The blade motor of a robotic mower hangs in a round acetal cup, 76 mm across, and this part guides the cup up and down and seals its opening in the hull's ABS floor; 30,000 a year are needed. With the floor's top face as datum, the opening is 94.4 mm wide with an O-ring round it and eight pilots for 4.2 mm screws on a 110 mm circle, the nearest 22.5° from the cup's keys, so that their bosses clear the four screw ears at the cup's foot; the cup's top travels from 41 to 81 mm, with ribs 3.5 mm higher and two keys, 4 mm wide and 2 mm high, and a rubber wiper 89 mm across and 5 mm high sits from 2.5 mm below the datum, on a ledge that narrows the opening to 82 mm. Above, a 608 bearing for the lifting screw has its top at 104 mm, the lid's sleeve of 27.4 mm bore needs an O-ring at 90.5 mm, two cables leave through 16 mm grommets, and a forced height knob puts 3 N m on the keys.

The cup must slide without rocking, also at its lowest, where only about 37 mm of it is guided. A play of 0.3 mm over that length tilts it by half a degree, or 0.8 mm at a blade tip 100 mm out, which mowing allows.

Moulding draft over this depth would open the bore by 1.7 mm. So the drum is moulded in ABS with stock and then bored parallel to 76.3 mm, and the bearing's seat in the neck is bored too. Acetal slides well on ABS.

Two keyways hold the cup; 3 N m at 39 mm radius is 38 N on each.

The flange is 3.5 mm thick and takes eight screws at 55 mm radius, close to the O-ring, so it stays flat on it. Its spigot forms the nest that presses the wiper onto the hull. Four gussets brace the tube, and the 3 mm roof carries the grommets and stops the cup's ribs if a blow from below comes at the top setting.

CAD program (CadQuery, mm):

```python
"""Drum. The floor's top face, the brief's datum, lies at z = 103."""

import math
import cadquery as cq

WALL = 3
SIDES = (-1, 1)  # left, right
CLEAR = 4.5
SEAT_GRIP = 0.04  # interference of a bearing in plastic
STEP = 100
LIFT = 20
CUP_R = 38
CUP_TOP = 164
DRUM_BORE = 2 * CUP_R + 0.3
CUP_KEY = (4, 2, 36)
WIPER_R, WIPER_LOW, WIPER_H = 44.5, STEP + 0.5, 5
DRUM_ROOF, DRUM_SCREW_R, DRUM_SEAT_R, NECK_D, NECK_TOP = 188, 55, 47, 27, 207
DRUM_SCREW_COUNT = 8
DRUM_FLANGE = 3.5
NECK_RING_Z = 193.5
GROMMETS = [(20, s * 20) for s in SIDES]
CORD_HOLE = 16


def tan(degrees):
    return math.tan(math.radians(degrees))


def polar(radius, count, start=0):
    return [(radius * math.cos(a), radius * math.sin(a)) for a in (math.radians(start + 360 * k / count) for k in range(count))]


def peg(d, root, tip, draft=0.6):
    """A boss or core pin along z, d across at its tip and wider toward its root."""
    length = abs(tip - root)
    seat = cq.Vector(0, 0, root), cq.Vector(0, 0, math.copysign(1, tip - root))
    if draft:
        return cq.Workplane(obj=cq.Solid.makeCone(d / 2 + length * tan(draft), d / 2, length, *seat))
    return cq.Workplane(obj=cq.Solid.makeCylinder(d / 2, length, *seat))


def rib(length, thick, root, tip, draft=0.6):
    """A wall along x that stands from root to tip, thick at its tip."""
    more = 2 * abs(tip - root) * tan(draft)
    return (
        cq.Workplane("XY", origin=(0, 0, root))
        .rect(length + more, thick + more)
        .workplane(offset=tip - root)
        .rect(length, thick)
        .loft(ruled=True)
    )


def bearing_seat(d, mouth, floor, bored):
    """The seat of an outer ring with its lead-in: as bored, or as moulded with stock and draft."""
    seat = peg(d - SEAT_GRIP, mouth, floor, 0) if bored else peg(d - 0.6, mouth, floor, 1)
    return seat.union(peg(d - 0.6, mouth, mouth + math.copysign(0.9, floor - mouth), 30))


DRUM_SCREWS = polar(DRUM_SCREW_R, DRUM_SCREW_COUNT, 180 / DRUM_SCREW_COUNT)  # their bosses pass between the cup's ears


def keyways(low, high, grow):
    """The drum's two keyways, grown by so much."""
    return rib(CUP_KEY[0] + 2 * grow, 2 * (CUP_R + CUP_KEY[1] + grow), low, high)


BORE_END, CORE_D = CUP_TOP + LIFT + 1, DRUM_BORE - 1.8  # the bore is moulded with draft from CORE_D at the roof, then bored parallel
bored = True

seat, roof, foot, nest = STEP + WALL, DRUM_ROOF + WALL, WIPER_LOW + 0.2, WIPER_LOW + 0.9 * WIPER_H
drum = peg(2 * CUP_R + 5, nest, roof).union(keyways(nest, roof, 2.8))

spigot = [(CUP_R, nest), (WIPER_R, nest), (WIPER_R + 0.1, foot), (DRUM_SEAT_R - 0.5, foot), (DRUM_SEAT_R, foot + 0.5), (DRUM_SEAT_R, seat)]  # round the wiper's nest
flange = [(DRUM_SCREW_R + 6, seat), (DRUM_SCREW_R + 5.9, seat + DRUM_FLANGE), (DRUM_SEAT_R - 0.5, seat + DRUM_FLANGE)]
drum = drum.union(
    cq.Workplane("XZ")
    .polyline([*spigot, *flange, (WIPER_R + 1, nest + 2.5), (CUP_R, nest + 2.5)])
    .close()
    .revolve(360, (0, 0, 0), (0, 1, 0))
)

# gussets
gusset = (
    cq.Workplane("XY", origin=(CUP_R + 1, 0, nest))
    .rect(13, 2.2, centered=(False, True))
    .workplane(offset=seat + 36 - nest)
    .rect(2.6, 1.5, centered=(False, True))
    .loft(ruled=True)
)
for angle in (45, 135, 225, 315):
    drum = drum.union(gusset.rotate((0, 0, 0), (0, 0, 1), angle))

# the neck, and a step under its O-ring
drum = drum.union(peg(NECK_D - 0.2, roof - 1, NECK_TOP)).union(peg(NECK_D + 2.6, roof - 1, NECK_RING_Z - 1))

drum = (
    drum.cut(peg(CORE_D, STEP, DRUM_ROOF, 0.55))
    .cut(keyways(STEP, DRUM_ROOF, 0.15))
    .cut(peg(2 * CUP_R - 0.2, nest - 0.1, nest + 1, 40))
)
if bored:
    drum = drum.cut(peg(DRUM_BORE, STEP, BORE_END, 0))

# seat of a 608 bearing
drum = drum.cut(peg(19.6, DRUM_ROOF - 1, NECK_TOP - 7)).cut(bearing_seat(22, NECK_TOP, NECK_TOP - 7, bored))

screw_holes = cq.Workplane("XY", origin=(0, 0, seat)).pushPoints(DRUM_SCREWS).circle(CLEAR / 2).extrude(DRUM_FLANGE)
cord_holes = cq.Workplane("XY", origin=(0, 0, DRUM_ROOF - 1)).pushPoints(GROMMETS).circle(CORD_HOLE / 2).extrude(WALL + 2)

result = drum.cut(screw_holes).cut(cord_holes)
```
